A gripper keeps each finger square by carrying it on parallel arms; this part is the passive arm, used in pairs, one on each side of the finger. Take the fixed pivot as datum. The finger's pivot lies 40 mm away, as on the driven arm beside it. Both pivots use 3 mm steel dowels. The lower one is held by the housing; the upper one passes through a 3.2 mm hole in the finger, which must turn freely. The arms swing through 55°. The driven arm has a half width of 4.2 mm and comes within 10.3 mm, centre line to centre line. Between finger and housing there is 3.5 mm of width. Each arm carries up to 50 N along its length, and 240 are needed a year.

A flat bar with two holes does this job. I cut its outline by laser from 3 mm 6061-T6, then drill and ream both holes in one clamping, because their spacing and fit keep the finger square. A reamer alone would follow a laser-cut hole, and leave the spacing as the laser made it.

The ends have a 4 mm radius. Beside the driven arm's 4.2 mm that leaves 2.1 mm at the closest point. The thickness of 3 mm leaves 0.5 mm of side play in the 3.5 mm space.

The two holes differ on purpose. At the fixed pivot the hole is 3.03 mm, so the arm turns on its dowel. At the finger it is 2.98 mm, so the dowel presses into both arms of the pair, stays put without clips and lets the finger turn on it.

Strength is ample: beside the larger hole 5 x 3 mm remains, so 50 N gives little over 3 MPa. Tumbling takes off the laser's edges, and black anodising protects the surface. Both come before the holes are drilled and reamed: in a finished hole the oxide would take 0.01 to 0.02 mm of the 0.03 mm of play at the fixed pivot.

The part in CadQuery (millimetres):

```python
"""Finger link."""

import cadquery as cq

FINGER_BAR = 40
PIN_HOLE, SLIP_HOLE = {3: 2.98, 5: 4.98, 8: 7.97}, {3: 3.03, 5: 5.02}  # reamed for dowels: pressed, and sliding

link = (
    cq.Workplane("XY")
    .center(0, FINGER_BAR / 2)
    .slot2D(FINGER_BAR + 8, 8, 90)
    .extrude(3)
)
link = link.cut(cq.Workplane("XY").circle(SLIP_HOLE[3] / 2).extrude(3))
link = link.cut(cq.Workplane("XY").center(0, FINGER_BAR).circle(PIN_HOLE[3] / 2).extrude(3))

result = link
```
